At the nose and the tail of our spraying drone a short rotor arm is hinged to a round metal root lying in an open plastic trough. Design the lid that closes the trough and holds the root down.

Datum: root axis, x outward, z up.
- Root: 47 mm diameter up to x = -36, then 48.6 to x = -8 and 48 beyond. A 55 mm sleeve turns from x = 0 outward.
- Trough rim: z = 27, 66 mm wide outside, from x = -76, where the body steps up. On the +y side the wall is cut away from x = -41 outward for the hinge, whose ears and pin stay below z = 24.5.
- An M5 bolt stands at x = -48 in an 8 mm metal tube ending at z = 27.5, with an 18 × 2 mm washer on top.
- A pull knob, 15 mm across, stands at x = -14, y = 32 and passes the lid's level.

In a hard climb the root pushes up with 2.1 kN at the bolt. Expect pesticide, sun and washing. 4,000 a year.

The 2.1 kN has to pass from the root to the washer without bending a thin lid. I put a 25 mm boss round the bolt and cut its underside to the root's radius, so the load goes straight up in compression: 2,100 N over the washer's 200 mm² is about 10 MPa.

PA6-GF30 carries that, and moulding forms the saddles in one shot. The lid is a 3 mm plate on the rim, from x = -75.5 to -2, which leaves 2 mm to the turning sleeve. A recess 18.8 mm wide takes the washer; the 8.3 mm hole clears the tube, so the bolt tightens on metal.

Ribs at x = -72 and -64 sit on the root. A third at x = -3.6 closes the gap above it with 0.5 mm clearance. One corner is cut away from x = -23 and y = 23.5, at least 1 mm clear of the knob. All walls draft from a parting line under the plate.

CAD program (build123d, mm):

```python
"""Snout cap."""

from math import radians, sin, tan
from build123d import *

ADD = Mode.ADD
CUT = Mode.SUBTRACT
ARM_Z = 551
SEAT_D = 47
ROOT_END = -100
ROOT_BOLTS = (-48, -90)
LIMITER, ROOT_WASHER = (5.3, 8), (5.5, 18, 2)  # bolts through nylon tighten on a metal tube and bear on large washers
EXTRUDED_D = 48.6
EAR_X = (-36, -8)
INDEX_AT = (-14, 32)
WALL = 3
RIB = 2
SNOUT_Z = 578
SNOUT_W = 33
SNOUT_L = 77
FACE_X = -2
BOLT_SEAT_Z = 578.5
COLUMN_Z = 574.5


def lean(height, draft):
    return abs(height) * tan(radians(draft))


def winding(points):
    return 1 if sum(a[0] * b[1] - a[1] * b[0] for a, b in zip(points, points[1:] + points[:1])) > 0 else -1


def sketch(points, plane=Plane.XY, r=0):
    """A polygon with corners of radius r; a third number at a corner is its own radius."""
    points, corners, edges = points[::winding(points)], [], []
    for before, p, after in zip(points[-1:] + points[:-1], points, points[1:] + points[:1]):
        tip, radius = Vector(p[:2]), p[2] if len(p) > 2 else r
        a, b = ((Vector(q[:2]) - tip).normalized() for q in (before, after))
        half = radians(a.get_angle(b)) / 2
        round_off = radius and half < radians(88)
        corners.append([tip + a * radius / tan(half), tip + (a + b).normalized() * (radius / sin(half) - radius), tip + b * radius / tan(half)] if round_off else [tip])
    for corner, following in zip(corners, corners[1:] + corners[:1]):
        edges += [Edge.make_three_point_arc(*corner)] if len(corner) == 3 else []
        edges.append(Edge.make_line(corner[-1], following[0]))
    return Face(Wire(edges)).move(plane.location)


def drafted(points, z0, z1, draft, plane, r=0):
    """The outline at z0, extruded to z1, narrowing by the draft."""
    way = plane.z_dir * (1 if z1 > z0 else -1)
    solid = Solid.extrude(sketch(points, plane.offset(z0), r), way * abs(z1 - z0))
    walls = [face for face in solid.faces() if abs(face.normal_at().dot(way)) < 0.5]
    return solid.draft(walls, Plane(plane.offset(z0).origin, z_dir=way), draft) if draft else solid


def prism(points, z0, z1, draft=0, plane=Plane.XY, r=0, mode=ADD):
    add(drafted(points, z0, z1, draft, plane, r), mode=mode)


def pegs(spots, d, z0, z1, draft=0, plane=Plane.XY, mode=ADD):
    """Round bosses, d across at z0, narrowing to z1 by the draft."""
    ends = [d / 2, d / 2 - lean(z1 - z0, draft)][::1 if z1 > z0 else -1]
    with Locations([plane.location * Pos(x, y, (z0 + z1) / 2) for x, y in spots]):
        return Cone(*ends, abs(z1 - z0), mode=mode) if draft else Cylinder(d / 2, abs(z1 - z0), mode=mode)


def holes(spots, d, z0, z1, draft=0, plane=Plane.XY):
    return pegs(spots, d, z0, z1, draft, plane, CUT)


def strip(a, b, t):
    n = (Vector(b) - Vector(a)).normalized().cross(Vector(0, 0, t / 2))
    return [(p[0] + s * n.X, p[1] + s * n.Y) for p, s in ((a, 1), (b, 1), (b, -1), (a, -1))]


def ribs(lines, root, tip, t=RIB, draft=0.6, plane=Plane.XY, mode=ADD):
    """Ribs along lines, t thick at their tips."""
    add([drafted(strip(a, b, t), tip, root, -draft, plane) for a, b in lines], mode=mode)


def turned(profile, plane=Plane.XY, mode=ADD):
    """A profile of (radius, height), revolved about the plane's normal."""
    section = Plane(plane.origin, x_dir=plane.x_dir, z_dir=-plane.y_dir)
    return revolve(sketch(profile, section), Axis(plane.origin, plane.z_dir), mode=mode)


ALONG_X = Plane.YZ  # sketch (y, z), height x


def root_seat(plane, mode=CUT):
    """The room that a hinge root takes."""
    r, raw = SEAT_D / 2, EXTRUDED_D / 2 + 0.2
    turned([(0, ROOT_END - 3), (r, ROOT_END - 3), (r, EAR_X[0] - 1.5), (raw, EAR_X[0] - 0.5), (raw, 0), (0, 0)], plane, mode)


z, bolt, back, (notch_x, notch_y) = SNOUT_Z - ARM_Z, [(ROOT_BOLTS[0], 0)], 1.5 - SNOUT_L, (INDEX_AT[0] - 9, INDEX_AT[1] - 8.5)
with BuildPart() as cap:
    ribs([((x, -22), (x, 22)) for x in (-72, -64, -3.6)], z, 14)
    pegs(bolt, ROOT_WASHER[1] + 7, z, COLUMN_Z - ARM_Z - 1, 1)
    root_seat(ALONG_X)
    prism([(back, -SNOUT_W), (FACE_X, -SNOUT_W), (FACE_X, notch_y, 1), (notch_x, notch_y), (notch_x, SNOUT_W), (back, SNOUT_W)], z, z + WALL, 2, r=4)
    holes(bolt, ROOT_WASHER[1] + 0.8, z + WALL, BOLT_SEAT_Z - ARM_Z, 1)
    holes(bolt, LIMITER[1] + 0.3, BOLT_SEAT_Z - ARM_Z, COLUMN_Z - ARM_Z - 1, 0.6)

result = cap.part
```
